At each end of a service walkway, 2.5 m above a factory floor, something must stop tools and feet from sliding off the deck. The end railing has two posts of 30 mm square tube, 480 mm apart between centres. Past the outer face of one of them, the deck runs on for 45 mm to its side edge. At the end away from the ladder, it also runs on for 285 mm past the other post, toward the beam; a leg stands there, but some 45 mm off the deck, so a tool can drop between them. The piece goes on the posts' walkway side.

The walkway rules ask for at least 100 mm of height, and a gap to the deck of no more than 12 mm. Reckon with a boot or a sliding tool pushing 150 N at mid-length. The walkway is hosed down and gets cement splashes. Quantity: 24 a year.

A flat strip is enough. Laser-cut from 3 mm S235 sheet, it is 555 mm long. Over 510 mm, it reaches the outer faces of both posts and is welded to the flat of each, 18 mm wide between the tube's rounded corners.

The other 45 mm run past one post to the deck's side edge. A 510 mm strip would leave them open, and a tool could slide off there. Pushed with 150 N at its tip, 51 mm from the weld, this free end sees 150 × 51 / 150 = 51 MPa.

That is enough only at the ladder's end. At the other end, the 285 mm toward the beam are open too, and this board doesn't close them. The deck's designer is asked for a strip of the same 3 mm sheet there, 285 long and 105 high, stood on the deck's edge in line with this board and welded along its foot. Until it is there, a tool can drop between deck and leg. Even if only 100 mm of its length take the 150 N at the top, they see 150 × 105 / 150 = 105 MPa. A board of 285 + 510 + 45 = 840 mm would need a support of its own on the deck: its long free end would yield under 150 N at its tip, at 150 × 285 / 150 = 285 MPa.

It is 100 high, the least the rules allow. Set 5 mm above the deck, it lets wash water run off underneath and stays within the 12 mm gap.

The 150 N push bends it with 150 × 480 / 4 = 18 Nm. Its section modulus is 100 × 3² / 6 = 150 mm³, which gives 120 MPa, half the yield strength. The corners are rounded to 8 mm, so they don't catch boots or hoses.

The model, in CadQuery:

```python
"""Short toe board."""

import cadquery as cq

TOE_H = 100
TOE_T = 3
POST = 30
PANEL_W = 480
PAST_POST = 45  # from the post's outer face to the deck's side edge

length = PANEL_W + POST + PAST_POST

result = (
    cq.Workplane("XY")
    .box(length, TOE_H, TOE_T)
    .edges("|Z")
    .fillet(8)
    .translate((PAST_POST / 2, 0, 0))  # x = 0 is midway between the posts
)
```
